Inside a quadcopter, a video transmitter has to be held above the flight board, a 33 mm square turned 45 degrees, so that its corners lie on the axes. From the stack's centre, two M2 screws rise at (0, ±18.03) mm, each through a rubber grommet 4.6 mm across whose top is the seat for this part. Two more screws, at (±18.03, 0), end in nuts at the same level, with corners 2.3 mm from the screw's axis. The transmitter is 29 mm square, parallel to the axes, with M2 holes on a 20 mm square. It runs hot and needs air on its underside. With its sockets it is 4.5 mm high, and the lid is 10.5 mm above the grommets. It weighs about 4 g, which a crash at 28 g turns into 1.1 N. Quantity: 1,000 a year.

The load is slight; heat and room shape this part. PA12 keeps its threads beside a warm transmitter, and at 1,000 a year I print it from nylon powder and save a mould.

A 2 mm plate runs to a point at each side, where 2.3 mm holes take the two screws. Fore and aft it stops at 14.2 mm, which clears the corners of the other two nuts by 1.5 mm. A 15 mm square window lets air at the transmitter.

Four bosses, 4.4 mm across, lift the transmitter another 2 mm, so air also passes between it and the plate. Their 1.7 mm pilot holes run through boss and plate, which gives thread-forming M2 screws 4 mm of nylon without metal inserts. Plate, boss and transmitter together take 8.5 mm of the 10.5 mm under the lid.

CAD program (build123d, mm):

```python
"""Carrier."""

import functools
import math
from build123d import *

M2_CLEAR = 2.2
STACK_PATTERN, SMALL_STACKS = 25.5, (16, 20)  # standard M2 stack patterns; the large one is turned 45 degrees
STACK_R = STACK_PATTERN / math.sqrt(2)
BOARD_W = 33
CARRIER_T = 2
CARRIER_HALF = 14.2
CARRIER_BOSS = (4.4, 2)
CARRIER_WINDOW = 15
PILOT_D = 1.7
VTX_PATTERN = SMALL_STACKS[1]
UP = (Align.CENTER, Align.CENTER, Align.MIN)


def rounded(corners):
    """A closed outline through corners (x, y, radius)."""
    with BuildSketch(mode=Mode.PRIVATE) as outline:
        with BuildLine():
            FilletPolyline(*[c[:2] for c in corners], radius=[c[2] for c in corners], close=True)
        make_face()
    face = outline.face()
    return face if face.normal_at().Z > 0 else -face


def both_sides(corners):
    """The corners of one side, followed by their mirror images across the x axis."""
    return [*corners, *[(x, -y, r) for x, y, r in reversed(corners) if y]]


@functools.cache
def make_carrier():
    tip = BOARD_W / math.sqrt(2) - 0.3
    with BuildPart() as carrier:
        with BuildSketch():
            add(rounded(both_sides([(-CARRIER_HALF, tip - CARRIER_HALF, 2), (0, tip, 3.2), (CARRIER_HALF, tip - CARRIER_HALF, 2)])))
            RectangleRounded(CARRIER_WINDOW, CARRIER_WINDOW, 3, mode=Mode.SUBTRACT)  # lets air at the transmitter
        extrude(amount=CARRIER_T)
        with GridLocations(VTX_PATTERN, VTX_PATTERN, 2, 2):
            Cylinder(CARRIER_BOSS[0] / 2, CARRIER_T + CARRIER_BOSS[1], align=UP)
            Hole(PILOT_D / 2)
        with Locations((0, STACK_R), (0, -STACK_R)):
            Hole((M2_CLEAR + 0.1) / 2)
    return carrier.part


result = make_carrier()
```
